In a small outdoor machine, a 720 g battery pack stands upright in a cradle that holds its sides but not its top. Something has to keep the pack down when the machine jolts or is turned over. The pack's top is flat, 39 x 134 mm with corners of 8 mm radius, and the flat underside of a plastic cover comes to rest 7 mm above it. Both heights vary a little from one machine to the next. The space is sealed and dry, and the cover is lifted off whenever the battery is changed.

The pack weighs 7 N, and the gap above it varies, so the pad should be springy rather than a hard stop. Foam does this in one piece with no fixing on the pack itself.

I make it 10 mm thick, so the closed cover squeezes it to 7, or by 30 %. It keeps pressing if the gap comes out somewhat larger. At 30 x 110 mm it covers about 33 cm², so holding the upturned pack takes only about 2 kPa.

The pad ends 4.5 mm inside the pack's long sides and 12 mm inside its ends, so it still lies wholly on the pack if it is placed a little off. A plain outline with 4 mm corners is cut from sheet with a steel rule die.

CAD program (CadQuery, mm):

```python
"""Battery pad."""

import cadquery as cq

BATTERY_PAD = (30, 110, 10)
BATTERY_PAD_R = 4

foam = (
    cq.Workplane("XY")
    .box(*BATTERY_PAD, centered=(True, True, False))
    .edges("|Z")
    .fillet(BATTERY_PAD_R)
)

result = foam
```
